Needed: the front housing of a collision mount for a robot's welding torch, 300 a year. Datum: its joint face to the base, z forward.

- Base: a collar of 69.96 mm enters by 26 mm; M4 threads, 22 mm deep, on an 82 mm circle at 45° and every 90° on; a 4 mm pin at 158°
- Torch: a hardened ring, 67 mm across, with six sockets on a 58 mm circle, at 30° and every 60° on. A 640 N spring presses it forward against six steel balls of 6 mm, which this part holds. The ring's front face then lies at z = 53.5.
- Through the front passes an insulated tube of 33 mm, which may tilt by 5.5°.
- A slot in the ring at 120° must be kept in line while the ring is off the balls.
- A rubber boot slips on a nose of 66 mm, 6 mm long.

The spring is 10 mm longer when free, and the fitter has only an Allen key.

All of the spring's force ends on six balls, so their seats decide the material. When the torch starts to tip over one ball, that ball carries 640 N. At 5.5° the spring is 29 × sin 5.5° = 2.8 mm shorter, and at 64 N/mm the ball carries about 820 N. I use 7075-T6, which resists denting better than softer aluminium, and press each ball into a drilled cone in the front lip.

The lip is 8 mm thick with its inner face at z = 54. Its 38 mm opening leaves 2.5 mm round the tube, enough for the tilt. The body is turned from solid bar, since the lip reaches in to that opening. It is 94 mm outside and 70 mm inside, so the wall holds the screws.

Assembly sets the screw seats at z = 20. An M4 × 40 screw then reaches 20 mm past the joint. The spring starts to push with the shell still 10 mm off, and by then the screws have 10 mm of thread. They draw the shell down without a press.

A radial 4 mm pin at 120° engages the ring's slot. Four flutes, 3 mm deep, run along the outside.

The model, in build123d:

```python
"""Mount shell. Its screws take hold before the spring does, and draw it down the base's collar."""

from math import cos, hypot, radians, sin, sqrt, tan
from build123d import *

TO_X = Rot(0, 90, 0)
FLIP = Rot(180, 0, 0)
DOWN = (Align.CENTER, Align.CENTER, Align.MAX)
CLEARANCE = {2: 2.4, 3: 3.4, 4: 4.5, 5: 5.5, 6: 6.6, 8: 9, 10: 11, 12: 13.5, 16: 17.5}
COUNTERBORE = {2: 4.4, 3: 6.5, 4: 8, 5: 10, 6: 11, 8: 15, 10: 18, 12: 20, 16: 33}
LEAD = 0.5  # lead-in chamfer


def circle_of(d, count, start=0):
    """Places on a bolt circle."""
    return [Rot(0, 0, start + 360 * k / count) * Pos(d / 2, 0) for k in range(count)]


def on(frame, places, z=0):
    """A pattern laid on a frame, at height z."""
    return [frame * Pos(0, 0, z) * p for p in places]


def polar(r, angle, centre=(0, 0)):
    return centre[0] + r * cos(radians(angle)), centre[1] + r * sin(radians(angle))


def drill(places, d, depth):
    with Locations(*places):
        Cylinder(d / 2, depth, align=DOWN, mode=Mode.SUBTRACT)


def screw_holes(places, size, grip, sunk=0):
    """Clearance holes under the heads, and counterbores above them."""
    drill(places, CLEARANCE[size], grip)
    if sunk:
        drill([p * FLIP for p in places], COUNTERBORE[size], sunk)


def chamfered(points):
    """The corners of an outline; a third number is the chamfer of that corner."""
    out = []
    for before, p, after in zip([points[-1], *points], points, [*points[1:], points[0]]):
        for q in (before, after) if len(p) > 2 else ():
            f = p[2] / hypot(q[0] - p[0], q[1] - p[1])
            out.append((p[0] + f * (q[0] - p[0]), p[1] + f * (q[1] - p[1])))
        out += [p] if len(p) == 2 else []
    return out


def turn(profile, frame=Location(), mode=Mode.ADD):
    """Revolves a profile of (radius, height) about the frame's z axis."""
    section = frame * (Plane.XZ * Face(Wire.make_polygon(chamfered(profile))))
    revolve(section, Axis(frame.position, Plane(frame).z_dir), mode=mode)


MOUNT_CIRCLE = 82
SHELL_DOWEL = Pos(*polar(MOUNT_CIRCLE / 2, 158))
SHELL_D = 94
SHELL_H = 62
SHELL_BORE = 70
SHELL_LIP = 8
SHELL_NOSE = (66, 6)
SHELL_SCREWS, SHELL_SEAT = circle_of(MOUNT_CIRCLE, 4, 45), 20
SHELL_FLUTES, FLUTE_D, FLUTE_Z = circle_of(SHELL_D + 18, 4), 24, 16
HOLDER_FLANGE = (60, 6)
HOLDER_WEB = 2.5
SEAT_RING = (67, 10)
SEAT_GAP = 0.5
HOLDER_HUB = 33
TIP_ROOM = 2.5
SEAT_RING_Z = HOLDER_FLANGE[1] + HOLDER_WEB
HOLDER_H = SEAT_RING_Z + SEAT_RING[1] + SEAT_GAP
KEY_ANGLE = 120
HOLDER_KEY = Rot(0, 0, KEY_ANGLE) * Pos(SHELL_D / 2, 0, SHELL_H - SHELL_LIP - 8) * TO_X
BALLS, BALL_D, BALL_SEAT, BALL_CONE = circle_of(58, 6, 30), 6, 5, 118
BALL_Z = HOLDER_H - SEAT_GAP + sqrt(BALL_D**2 - BALL_SEAT**2) / 2
BALL_APEX = BALL_Z - HOLDER_H + BALL_D / 2 / sin(radians(BALL_CONE / 2))


def shell_blank():
    r, h, nose_bore, (nose, nose_h) = SHELL_D / 2, SHELL_H, HOLDER_HUB / 2 + TIP_ROOM, SHELL_NOSE
    with BuildPart() as p:
        turn([(SHELL_BORE / 2, 0, LEAD), (r - 2, 0, LEAD), (r - 2, 8), (r, 10), (r, h - 9), (r - 9, h), (nose / 2, h), (nose / 2, h + nose_h, LEAD),
              (nose_bore, h + nose_h, LEAD), (nose_bore, h - SHELL_LIP, LEAD), (SHELL_BORE / 2, h - SHELL_LIP)])
    return p.part


h, seat = SHELL_H, BALL_D / 2 - 0.025
with BuildPart() as p:
    add(shell_blank())
    drill(on(Location(), SHELL_FLUTES, h), FLUTE_D, h - FLUTE_Z)
    screw_holes(on(Location(), SHELL_SCREWS, SHELL_SEAT), 4, SHELL_SEAT, h - SHELL_SEAT)
    drill([SHELL_DOWEL * FLIP], 4, 8)
    drill([HOLDER_KEY], 4, (SHELL_D - SHELL_BORE) / 2 + 1)
    for place in on(Location(), BALLS, h - SHELL_LIP):  # each ball is pressed home into the drill's cone
        turn([(0, 0), (seat, 0), (seat, BALL_APEX - seat / tan(radians(BALL_CONE / 2))), (0, BALL_APEX)], place, Mode.SUBTRACT)

result = p.part
```
